A small servomotor, 22 mm in diameter, has to be joined to the body of a lead-screw drive; a wafer prealigner has three such drives, which makes 600 joints a year. The motor offers a centring pilot 10 mm across and 1 mm high and three M2 threads, 3.8 mm deep, on a 17 mm circle, and on the same axis the drive body ends in a flat face 28 mm square with a 15 mm bore and four M2.5 threads, 6 mm deep, on a 21 mm square. The motor's torque peaks at 0.024 N m, and the room is clean and dry.

The motor's threads are in its front face, which the drive body covers, so it can't be screwed on directly. A plate between them takes the motor first and then bolts to the body from the motor's side. At the corners of the 21 mm square, the M2.5 heads clear the 22 mm motor by 1.6 mm.

The M2 heads reach out to 10.7 mm from the axis, over the body's solid face, which starts at 7.5. They are countersunk so that this face seats flat.

The plate is 3 mm thick. A 6 mm M2 screw then enters the motor by 3 mm; through a 2 mm plate it would go 4 mm deep and bottom in the 3.8 mm thread.

It is milled from 6061-T6 and anodised, with the 10 mm hole reamed, because the pilot centres the motor in it. The outline follows the body's 28 mm square.

CAD program (FreeCAD, mm):

```python
"""Motor flange."""

import math
import FreeCAD as App
import Part
from FreeCAD import Vector

SIDES = (-1, 1)
CLEAR = {2: 2.2, 2.5: 2.7, 3: 3.4, 4: 4.5}
SUNK_HEAD = 2.24  # ISO 10642, times the thread
MOTOR_PILOT = 10
MOTOR_PCD = 17
BLOCK_W = 28
FLANGE_T, FLANGE_SCREWS = 3, 21


def square(along, across, z=0):
    return [Vector(i * along / 2, j * across / 2, z) for i in SIDES for j in SIDES]


def circle(radius, angles, z=0):
    return [Vector(radius * math.cos(math.radians(a)), radius * math.sin(math.radians(a)), z) for a in angles]


MOTOR_SCREWS = circle(MOTOR_PCD / 2, (90, 210, 330), FLANGE_T)


def bore(d, depth, top):
    return Part.makeCylinder(d / 2, depth, top - Vector(0, 0, depth))


def countersunk(d, through, top):
    head = SUNK_HEAD * d / 2
    cone = Part.makeCone(0, head, head, top - Vector(0, 0, head))
    return bore(CLEAR[d], through, top).fuse(cone)


flange = Part.makeBox(BLOCK_W, BLOCK_W, FLANGE_T, Vector(-BLOCK_W / 2, -BLOCK_W / 2, 0))
flange = flange.cut(bore(MOTOR_PILOT, FLANGE_T, Vector(0, 0, FLANGE_T)))
for p in MOTOR_SCREWS:
    flange = flange.cut(countersunk(2, FLANGE_T, p))
for p in square(FLANGE_SCREWS, FLANGE_SCREWS, FLANGE_T):
    flange = flange.cut(bore(CLEAR[2.5], FLANGE_T, p))

result = flange.removeSplitter()
Part.show(result)
```
